Design the piston for a double-acting cylinder of 40 mm bore at up to 8 bar. The barrel moves by 300 mm and the piston stands still.

The faces of the two end closures are 326 mm apart. Air enters through 4 mm holes in the barrel wall, centred 6 mm from the tail closure and 3 mm from the rod-side one, and must still get in at the ends of the stroke. Stops outside the cylinder normally end the travel, but a badly set stop must not bring metal onto metal here.

The rod has a shoulder 15.96 across, then a spigot of 11.95 x 5.5 with its own O-ring, and an M10 x 1 thread that ends 18 mm beyond the shoulder. It pushes with up to 1005 N. The piston must be tightened onto it from the tail side. Side load is slight.

Of the 326 mm, the stroke leaves 26. A length of 21 keeps 2.5 clear at each end.

At the end of the stroke the piston stands over the air holes, so its ends are necked to 36, for 5.5 on the tail side and 3.5 on the rod side. Air spreads round these necks and reaches the whole face.

The land between them is 39.4 across and never touches the bore. A groove 3.5 wide takes a double-acting seal, and one 4 wide takes a PTFE guide band. Both faces are recessed 30 x 1.5 for rubber discs that meet the closures first.

The rod's shoulder seats on the floor of one recess, outside the countersunk spigot bore, on about 67 mm². That is 15 MPa at 1005 N, easy for 6061-T6. Two 3 mm holes on the tail side take a pin spanner.

Lands, grooves, spigot seat and thread are turned in one chucking, so they run true to each other.

CAD program (build123d, mm):

```python
"""Piston. z = 0 faces the tail plug. Its necks leave the air ways open at the ends of the stroke."""

from build123d import *

EDGE = 0.5  # broken edges and lead-ins
PISTON_D, PISTON_L, PISTON_NECK_D, PISTON_NECKS = 39.4, 21, 36, (5.5, 3.5)
PISTON_SEAL_AT, PISTON_SEAL_W, PISTON_SEAL_ROOT = 7, 3.5, 32
BAND_AT = 12
BAND_W = 4
BAND_ROOT = 37
PISTON_PIN_D, PISTON_PIN_X, PISTON_PIN_DEEP = 3, 11, 5  # for a pin spanner
BUMPER_D = 30
BUMPER_SINK = 1.5
SPIGOT_D = 12
SPIGOT_L = 5.5
ROD_THREAD = 10
FROM_TOP = (Align.CENTER, Align.CENTER, Align.MAX)
UP = (0, 0, 1)
DOWN = (0, 0, -1)
SIDES = (-1, 1)


def facing(way, x, y, z):
    """A place whose z points that way; where that is level, its y points up."""
    across = (1, 0, 0) if way in (UP, DOWN) else Vector(UP).cross(Vector(way))
    return Location(Plane((x, y, z), x_dir=across, z_dir=way))


def drilled(d, depth):
    Cylinder(d / 2, depth, align=FROM_TOP, mode=Mode.SUBTRACT)


def countersunk(d, lead=EDGE):
    Cone(d / 2, d / 2 + lead, lead, align=FROM_TOP, mode=Mode.SUBTRACT)


def half_section(points):
    """The sketch of a turned piece, from (diameter, z) corners."""
    with BuildSketch(Plane.XZ) as section:
        with BuildLine():
            Polyline([(d / 2, z) for d, z in points], close=True)
        make_face()
    return section.sketch


def groove(outer, root, z, width):
    return [(outer, z), (root, z), (root, z + width), (outer, z + width)]


first, last = PISTON_NECKS[0], PISTON_L - PISTON_NECKS[1]
with BuildPart() as piston:
    revolve(half_section([(0, 0), (PISTON_NECK_D - 2 * EDGE, 0), (PISTON_NECK_D, EDGE), (PISTON_NECK_D, first), (PISTON_D, first),
                          *groove(PISTON_D, PISTON_SEAL_ROOT, PISTON_SEAL_AT, PISTON_SEAL_W), *groove(PISTON_D, BAND_ROOT, BAND_AT, BAND_W),
                          (PISTON_D, last), (PISTON_NECK_D, last), (PISTON_NECK_D, PISTON_L - EDGE), (PISTON_NECK_D - 2 * EDGE, PISTON_L), (0, PISTON_L)]), Axis.Z)
    with Locations(facing(DOWN, 0, 0, 0), (0, 0, PISTON_L)):
        drilled(BUMPER_D, BUMPER_SINK)
    with Locations((0, 0, PISTON_L - BUMPER_SINK)):
        drilled(ROD_THREAD, PISTON_L)
        drilled(SPIGOT_D, SPIGOT_L + EDGE)
        countersunk(SPIGOT_D)
    with Locations([facing(DOWN, side * PISTON_PIN_X, 0, BUMPER_SINK) for side in SIDES]):
        drilled(PISTON_PIN_D, PISTON_PIN_DEEP)

result = piston.part
```
